If a robot's waist overruns its travel at full speed with full load, a swinging steel lever strikes a fixed block. This part sits between the two and takes the energy.

- Energy to absorb: 2.4 kJ, once. The part is then renewed, so it must be cheap and quick to change.
- Force on the lever: never above 90 kN, and as steady as possible.
- It is fixed to the upright face of a steel block that can be drilled and tapped. The lever's flank, 32 mm high, meets its free end within 12° of square.
- Height: within 36 mm, between the base's face and the turning part above it.
- Length before the blow: up to 60 mm.
- Foundry dust and splashes for years before it is ever used.
- One for each direction, 600 a year.

Rubber would need about 100 mm of diameter at this force, and only 36 mm are free. A metal tube that folds up gives a nearly steady force in a small space.

I use a mild steel cup, 28 mm outside with a 3 mm wall. Its ring section is π × 25 × 3 = 236 mm². At about 340 MPa, S235 as it strain-hardens, it folds at 80 kN. Over 30 mm that is 2.4 kJ. But so thick a wall folds solid after about two thirds of its length, and a flank 12° out of square takes one side of the rim 14 × tan 12° = 3 mm ahead of the middle. A cup 47 mm long, with 44 mm of free wall, would fold by only 29 − 3 = 26 mm and take 2.1 kJ, which is 0.3 kJ short. So the cup is 55 mm long. Its free wall of 52 mm gives 35 − 3 = 32 mm, or 2.5 kJ.

Its block must stand 8 mm further from the lever than it would behind a 47 mm cup. I ask the base's designer to move the block's pocket back by 8 mm, and the wall and rib behind it as well, for the block would otherwise run 5 mm past the faced top of the base and 2 mm into the rib.

The force is an estimate and needs a crush test. One test isn't enough: S235 is sold with a tensile strength of 360 to 510 MPa, and at 381 MPa in the folds the force passes 90 kN. So a cup from each batch of bar must be crushed, and at the speed of the blow, about 0.4 m/s, for in a slow press mild steel folds at a force lower by a tenth or more. The force rises and falls with each fold. The batch is used only if it averages at least 76 kN over the 32 mm and never passes 90 kN.

S235 is chosen because it folds without cracking and costs little. The cup is turned from bar and zinc-plated against rust. Dust packed in its open end would stiffen it, so a soft plastic plug is pressed into the 22 mm bore, flush with the rim. It is pulled out to reach the screw, or cut out if the folds have pinched it.

A 3 mm floor with a 5.5 mm hole takes one M5 screw, reached through the open end, so once the plug is out, a spent cup is changed with one key. Overall length is 55 mm.

The model, in build123d:

```python
"""Lever buffer, drawn upright: z = 0 is the face that lies on the block, and the open end looks up. On the robot it lies on its side."""

import math
from dataclasses import dataclass, replace
from functools import cache
from build123d import *

X = Vector(1, 0, 0)
Y = Vector(0, 1, 0)
LEAD_IN = 0.8  # chamfer at the mouth of a seat
PITCH = {3: 0.5, 4: 0.7, 5: 0.8, 6: 1, 8: 1.25, 10: 1.5, 12: 1.75, 16: 2, 20: 2.5}
TAP_DRILL = {3: 2.5, 4: 3.3, 5: 4.2, 6: 5, 8: 6.8, 10: 8.5, 12: 10.2, 16: 14, 20: 17.5}
CLEARANCE = {3: 3.4, 4: 4.5, 5: 5.5, 6: 6.6, 8: 9, 10: 11, 12: 13.5, 16: 17.5, 20: 22}
COUNTERBORE = {4: 8, 5: 9.5, 6: 11, 8: 15, 10: 18, 12: 20, 16: 28}
HEAD = {3: (5.5, 2.5), 4: (7, 3), 5: (8.5, 4), 6: (10, 5), 8: (13, 6), 10: (16, 8), 12: (18, 10), 16: (24, 14), 20: (30, 17)}  # ISO 4762: across, key
PLUG_PITCH = 1
POINT, JIG_POINT = (math.tan(math.radians(90 - angle / 2)) / 2 for angle in (140, 118))  # a drill's point, in diameters


def frame(origin, z, x=X):
    return Plane(origin=origin, x_dir=x, z_dir=z)


def level(z):
    return Plane.XY.offset(z)


def polar(r, degrees):
    return r * math.cos(math.radians(degrees)), r * math.sin(math.radians(degrees))


def ring(pcd, count, start=0):
    return tuple(polar(pcd / 2, start + 360 * k / count) for k in range(count))


def outline(points):
    """A polygon of (x, y) or (x, y, corner radius)."""
    spots, turns = [Vector(p[0], p[1]) for p in points], []
    for k, (spot, point) in enumerate(zip(spots, points)):
        if len(point) < 3:
            turns.append((spot,))
            continue
        back, on = (spots[k - 1] - spot).normalized(), (spots[(k + 1) % len(spots)] - spot).normalized()
        half, r = math.radians(back.get_angle(on)) / 2, point[2]
        turns.append((spot + back * r / math.tan(half), spot + (back + on).normalized() * (r / math.sin(half) - r), spot + on * r / math.tan(half)))
    edges = []
    for turn, after in zip(turns, turns[1:] + turns[:1]):
        edges += [Edge.make_three_point_arc(*turn)] if len(turn) == 3 else []
        edges += [Edge.make_line(turn[-1], after[0])] if (turn[-1] - after[0]).length > 1e-6 else []
    return Wire(edges)


def belt(circles, inset=0.0):
    """The outline drawn tight round circles (x, y, r), taken anticlockwise."""
    ways = [math.atan2(b[1] - a[1], b[0] - a[0]) - math.acos((a[2] - b[2]) / math.dist(a[:2], b[:2])) for a, b in zip(circles, circles[1:] + circles[:1])]
    on = lambda c, way: Vector(c[0] + (c[2] - inset) * math.cos(way), c[1] + (c[2] - inset) * math.sin(way))
    edges = []
    for k, circle in enumerate(circles):
        sweep = (ways[k] - ways[k - 1]) % math.tau
        edges.append(Edge.make_three_point_arc(on(circle, ways[k - 1]), on(circle, ways[k - 1] + sweep / 2), on(circle, ways[k])))
        edges.append(Edge.make_line(on(circle, ways[k]), on(circles[(k + 1) % len(circles)], ways[k])))
    return Wire(edges)


def pad(x0, x1, y0, y1, r):
    """The four corner circles of a rounded rectangle."""
    return [(x1 - r, y1 - r, r), (x0 + r, y1 - r, r), (x0 + r, y0 + r, r), (x1 - r, y0 + r, r)]


def prism(wire, plane, length):
    return Solid.extrude(plane * Face(wire), plane.z_dir * length)


def turned(profile, plane=Plane.XY):
    """The profile (r, z) revolved about the plane's normal."""
    return Solid.revolve(Plane.XZ * Face(outline(profile)), 360, Axis.Z).moved(plane.location)


def stepped(steps, start=0, bore=0, broken=0.5):
    """The profile of a stepped shaft or hub: steps of (diameter, length), with outer corners broken."""
    points, z = [(bore / 2, start)], start
    for k, (d, length) in enumerate(steps):
        first = broken if k == 0 or steps[k - 1][0] < d else 0
        last = broken if k == len(steps) - 1 or steps[k + 1][0] < d else 0
        points += [(d / 2 - first, z)] * bool(first) + [(d / 2, z + first), (d / 2, z + length - last)] + [(d / 2 - last, z + length)] * bool(last)
        z += length
    return points + [(bore / 2, z)]


def seat(plane, *steps, lead=LEAD_IN):
    """A stepped bore into the face at the plane: steps of (diameter, depth from the face), each with its lead-in."""
    points, z = [(0, 0)], 0
    for d, depth in steps:
        points += [(d / 2 + lead, -z)] * bool(lead) + [(d / 2, -z - lead), (d / 2, -depth)]
        z = depth
    return turned(points + [(0, -z)], plane)


def cut(*tools):
    add(list(tools), mode=Mode.SUBTRACT)


@dataclass(frozen=True)
class Screws:
    """A pattern of ISO 4762 screws, class 12.9. face is where the two pieces meet and looks toward the heads."""

    size: int
    length: float
    spots: tuple
    grip: float  # from the face to under the heads
    face: Plane
    sink: float = 0  # depth of the counterbores
    through: float = 0  # the wall, where the thread goes right through it
    duct: float = 0  # the tap drill goes on to this depth, as a way for grease
    lean: float = 0  # of the heads, away from the pattern's middle
    fine: bool = False  # the thread of a grease plug

    @property
    def pitch(self):
        return PLUG_PITCH if self.fine else PITCH[self.size]

    @property
    def core(self):
        return self.size - PLUG_PITCH if self.fine else TAP_DRILL[self.size]

    @property
    def thread(self):
        return self.through or self.length - self.grip + 2 * self.pitch

    @property
    def drilled(self):
        return self.through or self.duct or self.thread + 2 * self.pitch

    @property
    def places(self):
        return [self.face.location * (Location((x, y, 0), (-y, x, 0), self.lean) if self.lean else Pos(x, y)) for x, y in self.spots]

    @property
    def overrun(self):
        """Carries a leaning hole right through the face."""
        return self.size * math.tan(math.radians(self.lean))

    def placed(self, place):
        return replace(self, face=Plane(place * self.face.location))

    def seen_from(self, place):
        return self.placed(place.inverse())

    def tapped(self):
        r, core = self.size / 2, self.core
        end = [(0, -self.thread)] if self.through else [(core / 2, -self.thread), (core / 2, -self.drilled), (0, -self.drilled - core * (JIG_POINT if self.duct else POINT))]
        hole = turned([(0, self.overrun), (r, self.overrun), (r, -self.thread), *end])
        return [hole.moved(place) for place in self.places]

    def cleared(self):
        r, end = CLEARANCE[self.size] / 2, self.grip + self.overrun
        head = [(COUNTERBORE[self.size] / 2, end), (COUNTERBORE[self.size] / 2, end + self.sink)] if self.sink else []
        hole = turned([(0, -self.overrun), (r, -self.overrun), (r, end), *head, (0, end + self.sink)])
        return [hole.moved(place) for place in self.places]

    def threads(self):
        ends = [(place.position, (place * Pos(0, 0, -self.thread)).position) for place in self.places]
        return [{"male": False, "d": self.size, "pitch": self.pitch, "from": list(a), "to": list(b)} for a, b in ends]

    def fitted(self, link):
        return [link * place * Pos(0, 0, self.grip) * make_screw(self.size, self.length) for place in self.places]


STOP_CORNER, STOP_PLAY, BUFFER_FLOOR = 7, 0.1, 3  # corner radius; off each side of the block; the bottom of a buffer's cup


@dataclass(frozen=True)
class Stop:
    """A steel block let into a pocket, whose wall takes the blow. z = 0 is the pocket's floor. Its buffer, a cup that crumples at a steady force, is screwed to the +y side."""

    size: tuple
    sunk: float
    screws: Screws
    buffer: tuple = ()  # outside, wall, long

    def outline(self, inset=0.0):
        long, wide, _ = self.size
        return belt(pad(-long / 2, long / 2, -wide / 2, wide / 2, STOP_CORNER), inset)

    def pocket(self, place):
        return [prism(self.outline(), Plane(place), self.sunk), *self.screws.placed(place).tapped()]

    @property
    def buffer_at(self):
        return frame((0, self.size[1] / 2 - STOP_PLAY, self.size[2] - self.buffer[0] / 2), Y).location

    @property
    def buffer_screw(self):
        return Screws(5, 10, ((0, 0),), BUFFER_FLOOR, Plane(self.buffer_at))


LEVER_STOP = Stop((52, 34, 40), 8, Screws(12, 45, ((-14, 3), (14, 3)), 27, Plane.XY, sink=13), (28, 3, 55))


def buffer_cup(stop):
    outside, wall, long = stop.buffer
    with BuildPart() as part:
        add(turned(stepped([(outside, long)], bore=CLEARANCE[stop.buffer_screw.size])))
        cut(seat(level(long), (outside - 2 * wall, long - BUFFER_FLOOR), lead=0.5))
    return part.part


@cache
def make_lever_buffer():
    return buffer_cup(LEVER_STOP)


def hex_socket(across, top, depth):
    return prism(outline(ring(across / math.cos(math.pi / 6), 6)), level(top), -depth)


@cache
def make_screw(size, length):
    across, key = HEAD[size]
    r, edge = size / 2, min(0.6, 0.12 * size)
    with BuildPart() as part:
        add(turned([(0, -length), (r - edge, -length), (r, edge - length), (r, 0), (across / 2, 0), (across / 2, 0.9 * size), (across / 2 - 0.1 * size, size), (0, size)]))
        cut(hex_socket(key, size, 0.55 * size))
    return part.part


result = make_lever_buffer()  # the soft plug that keeps dust out of its bore isn't drawn
```
